The end of a robot arm and its camera head are joined by one rigid piece that rises from the arm and then runs level, so the head hangs clear.

The datum is the top of the collar on the lower connector, whose axis is vertical. The second connector's axis is level, 53 mm higher, and its collar face is 80 mm away horizontally. Each connector is a round plug, 19.98 mm across and 16 mm long, behind a 22 mm collar. Each has three M3 cross threads 8 mm from the collar, 120° apart. On the lower plug one points 25° anticlockwise from the level run, seen from above. On the upper plug one points square out of the bend's plane, to the left as you look along the run from the arm.

The load is 4 N m of bending and 3 N m of twist. A cable is tied along it. Build one a year.

One bent tube does this without a welded corner. I take 22 × 1.5 mm stainless 304, the collars' diameter, and bend it 90° on a mandrel at 33 mm centre radius, one and a half diameters.

That leaves straight ends of 20 and 47 mm. Both are reamed to 20 mm for a depth of 17 mm, so even the short end has its whole seat outside the bend. Reaming also removes the error of the tube's own 19 mm bore, and the plugs fit closely.

A 1 mm wall remains there. The section modulus is 331 mm³, so 4 N m gives 12 MPa before the holes are counted. At each end three 3.4 mm holes, 8 mm in, take the cross screws. They are drilled after bending, since their angles count from the bend's plane. The tube is painted.

The part in build123d (millimetres):

```python
"""Wrist tube."""

from build123d import *

def ring(radius, count, start=0):
    """A screw circle."""
    return [Rot(Z=start + 360 * k / count) * Pos(radius, 0) for k in range(count)]


def over(z, spots):
    """The spots on a face that looks up."""
    return [Pos(Z=z) * spot for spot in spots]


def raised(spots, by):
    """The spots, each moved out along its own axis."""
    return [spot * Pos(Z=by) for spot in spots]


def behind(spots, by):
    """The spots as seen from the back of a wall that thick."""
    return [spot * Pos(Z=-by) * Rot(X=180) for spot in spots]


TO_X = Rot(Y=90)
FROM_X = Rot(Y=-90)
FROM_Y = Rot(X=90)
DOWN = (Align.CENTER, Align.CENTER, Align.MAX)
CLEARANCE = {2: 2.4, 2.5: 2.9, 3: 3.4, 4: 4.5, 5: 5.5, 6: 6.6, 8: 9}  # ISO 273 medium
WHEEL_R = 175
CLEAT_H = 7.5
AXLE_Z = WHEEL_R + CLEAT_H
DECK_H = 300
SHOULDER_X, SHOULDER_Y, SHOULDER_H = 378, 100, 40
UPPER_ARM, FOREARM, SHOULDER_ANGLE, ELBOW_ANGLE = 330, 245, 29, 13
LINK_W = 28
LINK_T = 15
OUTPUT_Z = LINK_T + 1
TUBE_D, TUBE_WALL, TUBE_BEND, TUBE_RISE, TUBE_HEADING = 22, 1.5, 33, 53, 65
PLUG_COLLAR, PLUG_L, PLUG_D = 3, 16, 20  # the tube's ends are reamed 20 H7
PAN_REACH = 107
PAN_FLAT = 24
PAN_DROP = 18
TUBE_RUN = PAN_REACH - PAN_FLAT - PLUG_COLLAR
CHASSIS = Pos(Z=AXLE_Z)
ON_DECK = CHASSIS * Pos(Z=DECK_H)
SHOULDER = ON_DECK * Plane((SHOULDER_X, SHOULDER_Y, SHOULDER_H), x_dir=(0, -1, 0), z_dir=(-1, 0, 0)).location
UPPER = SHOULDER * Rot(Z=SHOULDER_ANGLE)
ELBOW_ON_ARM = Pos(UPPER_ARM, 0, OUTPUT_Z)
ELBOW = UPPER * ELBOW_ON_ARM
FORE = ELBOW * Rot(Z=180 - ELBOW_ANGLE)
WRIST_BLOCK = Pos(FOREARM, 0) * Rot(Z=ELBOW_ANGLE - SHOULDER_ANGLE)
WRIST_PAD = WRIST_BLOCK * Pos(0, -LINK_W / 2, OUTPUT_Z + LINK_T / 2) * FROM_Y * Rot(Z=180)
TUBE = Pos((FORE * WRIST_PAD).position) * Pos(Z=PLUG_COLLAR) * Rot(Z=TUBE_HEADING)
PAN = TUBE * Pos(PAN_REACH, 0, TUBE_RISE - PAN_DROP) * Rot(X=180)
PAN_PAD = Pos(-PAN_FLAT, 0, -PAN_DROP) * FROM_X * Rot(Z=90)
PLUG_CROSS = over(PLUG_COLLAR + PLUG_L / 2, [spot * TO_X for spot in ring(TUBE_D / 2, 3, 60)])
PLUGS = [FORE * WRIST_PAD, PAN * PAN_PAD]
TUBE_SCREWS = [plug * screw for plug in PLUGS for screw in PLUG_CROSS]


def bore(spots, d, depth, lead=0):
    with Locations(*spots):
        Cylinder(d / 2, depth, align=DOWN, mode=Mode.SUBTRACT)
        if lead:
            Cone(d / 2, d / 2 + lead, lead, align=DOWN, mode=Mode.SUBTRACT)


def clear(spots, screw, depth):
    bore(spots, CLEARANCE[screw], depth)


def seen_from(place, spots):
    """Spots of the product in the coordinates of the piece that stands at place."""
    return [place.inverse() * spot for spot in spots]


with BuildPart() as tube:
    with BuildLine(Plane.XZ):
        FilletPolyline((0, 0), (0, TUBE_RISE), (TUBE_RUN, TUBE_RISE), radius=TUBE_BEND)
    with BuildSketch():
        Circle(TUBE_D / 2)
        Circle(TUBE_D / 2 - TUBE_WALL, mode=Mode.SUBTRACT)
    sweep()
    bore(seen_from(TUBE, behind(PLUGS, -PLUG_COLLAR)), PLUG_D, PLUG_L + 1)
    clear(raised(seen_from(TUBE, TUBE_SCREWS), 1), 3, TUBE_D / 4)

result = tube.part
```
